- Removable cover for one side of an electronics cabinet. It closes the case round live parts and cooling air.
- Datum: centre of the side opening, which is 716 mm wide between the posts and 1,334 mm high between the frame's rings.
- Each post has a lip 18 mm wide along the opening, 1.5 mm below the post's outer face. The cover lies on the lips, flush with the posts.
- M5 threads in the lips: 348 mm before and behind the datum, 400 mm above and below it.
- Nothing supports the cover along the rings.
- A hat-shaped steel stiffener, 600 mm long and 66 mm wide, is spot-welded inside, level at mid-height, and so is a steel earth tab. Resistance to the earth bar: at most 0.1 ohm.
- Load: its own weight and a push by hand.
- Room at 22 °C; wiped with dilute alcohol.
- Left and right alike if possible; 80 a year.

The steel stiffener and tab can be spot-welded only to steel, and the lips' 1.5 mm recess sets the gauge: 1.52 mm DC01 lies flush with the posts. The panel is laser-cut and flanged. The stiffener and tab are welded on while it is bare, and then it is powder-coated with the tab masked, because paint there would insulate the earth lead. With its flanges, the panel alone weighs about (1.333 × 0.715 + 2 × 0.676 × 0.018) m² × 1.52 mm × 7.85 = 11.7 kg.

The upright edges rest on the lips, so they stay flat. The upper and lower edges hang free between the posts, and each has a 20 mm flange turned inwards to keep it straight.

The flanges are 676 mm long and end 2 mm short of the lips. Beyond them the flat sheet runs on over the lips. There it is cut back 3.8 mm at top and bottom, past the bend's 3 mm outer radius, so the fold can end cleanly.

A gap of 0.5 mm is left to posts and rings. Four 5.5 mm holes take the M5 screws. The outline and holes are symmetrical, so one drawing serves both sides.

CAD program (CadQuery, mm):

```python
"""Side panel."""

import cadquery as cq

SKIN = 1.52  # covers
CLEAR = {2: 2.4, 2.5: 2.9, 3: 3.4, 4: 4.5, 5: 5.5, 6: 7, 8: 9, 10: 11, 12: 14, 16: 18}  # clearance holes by thread
DEPTH = 800
BASE_Z, TOP_Z = 110, 1520
TUBE = 38
POST_L = TOP_Z - BASE_Z - 2 * TUBE
POST_D = 42
LIP_END = 60
LIP_HOLE_Y = 52
SIDE_SCREWS = (-400, 400)
SIDE_FLANGE = 20
SEAM = 0.5

height = POST_L - 2 * SEAM
flange_width = DEPTH - 2 * (LIP_END + 2)
hole_y = DEPTH / 2 - LIP_HOLE_Y

# Inside of the fold, with the inside bend radius
inside = (
    cq.Workplane("XY", origin=(-SIDE_FLANGE, 0, 0))
    .box(SIDE_FLANGE - SKIN, flange_width, height - 2 * SKIN, centered=(False, True, True))
    .edges("|Y and >X")
    .fillet(SKIN)
)

# Folded sheet with a flange at the top and bottom
panel = (
    cq.Workplane("XY", origin=(-SIDE_FLANGE, 0, 0))
    .box(SIDE_FLANGE, flange_width, height, centered=(False, True, True))
    .edges("|Y and >X")
    .fillet(2 * SKIN)
    .cut(inside)
)

# Flat lips beyond the ends of the flanges
lips = (
    cq.Workplane("YZ")
    .rect(DEPTH - 2 * (POST_D + SEAM), height - 5 * SKIN)
    .extrude(-SKIN)
)

# Screw holes in the lips
holes = (
    cq.Workplane("YZ")
    .pushPoints([(y, z) for y in (-hole_y, hole_y) for z in SIDE_SCREWS])
    .circle(CLEAR[5] / 2)
    .extrude(-SKIN)
)

result = panel.union(lips).cut(holes)
```
